Design the upright that joins the two tubes of a quadcopter's arm and holds the inner side of a motor pod; 48 are needed a year. Heights are from the centre of the lower tube, which is 18 mm square and passes through. A spacer with a flange 52 mm high is bolted on with M4 screws at +18 and -18 mm. The upper tube's socket is centred at 212 mm, with a 15.6 mm round pilot that carries cables and M3 bolts 17 mm to each side. Two pod clamps take M4 bolts 36 mm to each side, at 197.5 and 239.5 mm. This upright takes up to 45 N of the upper tube's push along the arm. The craft also lands on these uprights, and its belly hangs 18 mm below the lower tube's centre.

The lower tube passes through and the other neighbours bolt on flat, so this piece can be a plate: 4 mm 6061-T6, laser cut, tumbled and anodised.

The push along the arm bends it the thin way. Above the spacer's flange the lever is 186 mm, so 45 N gives 8,400 N mm on a 30 x 4 mm section, or 105 MPa even if the head is free to turn. That is well under yield.

The stem is 30 mm wide at the bottom, narrows to 24 mm half way up and widens into an 86 mm head for the clamp bolts. A scoop at the top and a waist on each side take out metal between the bolts. The scoop still leaves 10 mm above the 16 mm pilot hole.

The tail ends 26 mm below the tube's centre, which gives 8 mm under the belly. That is enough only on a hard, level floor.

The model, in build123d:

```python
"""Inner upright."""

from build123d import *

LOWER_Z = 600  # floor to the middle of the lower arms while the craft is on its display stand
ARM_RISE = 212  # lower arm to upper arm
UPPER_Z = LOWER_Z + ARM_RISE
TUBE = 18
SOCKET = TUBE + 0.3  # a sliding fit, or a bond line all round
FORK_BOLT = 18
M3 = 3.4
M4 = 4.5
UPRIGHT_T = 4
UPRIGHT_STEM = ((15, -26), (15, 30), (12, 110), (18, 178))  # half width, height over the lower arm
LUG_R, SCOOP_R, SCOOP_DEPTH, WAIST_R, WAIST_X = 7, 42, 16.5, 15, 39.5
SOCKET_BOLT = 17
SPIGOT_D = 16
CLAMP_Y = 36
STUD_Z = 21
POD_Z = UPPER_Z - 26
POD_H = 65
HEAD_Z = POD_Z + POD_H / 2 - LOWER_Z  # middle of an upright's head over the lower arm


def four_ways(x, y):
    """A point and its mirror images in both axes."""
    return sorted({(round(i * x, 3) + 0, round(j * y, 3) + 0) for i in (1, -1) for j in (1, -1)})


def upright_outline():
    """Flat, with the lower arm at the origin and the head toward +Y."""
    edge, top, low = CLAMP_Y + LUG_R, HEAD_Z + STUD_Z + LUG_R, HEAD_Z - STUD_Z - LUG_R
    half = [*UPRIGHT_STEM, (edge, low), (edge, top)]
    with BuildSketch() as outline:
        Polygon(*half, *[(-x, y) for x, y in reversed(half)], align=None)
        fillet([v for v in outline.vertices() if v.Y < low - 1], 10)
        with Locations((0, top + SCOOP_R - SCOOP_DEPTH)):
            Circle(SCOOP_R, mode=Mode.SUBTRACT)  # scoop between the upper lugs
        with Locations((WAIST_X, HEAD_Z), (-WAIST_X, HEAD_Z)):
            Circle(WAIST_R, mode=Mode.SUBTRACT)  # waist of the head
        fillet([v for v in outline.vertices() if abs(v.X) > 30], 2)
        RectangleRounded(SOCKET, SOCKET, 1, mode=Mode.SUBTRACT)
        with Locations((0, FORK_BOLT), (0, -FORK_BOLT), *[(x, HEAD_Z + y) for x, y in four_ways(CLAMP_Y, STUD_Z)]):
            Circle(M4 / 2, mode=Mode.SUBTRACT)
    return outline.sketch


with BuildPart() as upright:
    with BuildSketch():
        add(upright_outline())
        with Locations((0, ARM_RISE)):  # the cables' way from the upper arm
            Circle(SPIGOT_D / 2, mode=Mode.SUBTRACT)
        with Locations((SOCKET_BOLT, ARM_RISE), (-SOCKET_BOLT, ARM_RISE)):
            Circle(M3 / 2, mode=Mode.SUBTRACT)
    extrude(amount=UPRIGHT_T)

result = upright.part
```
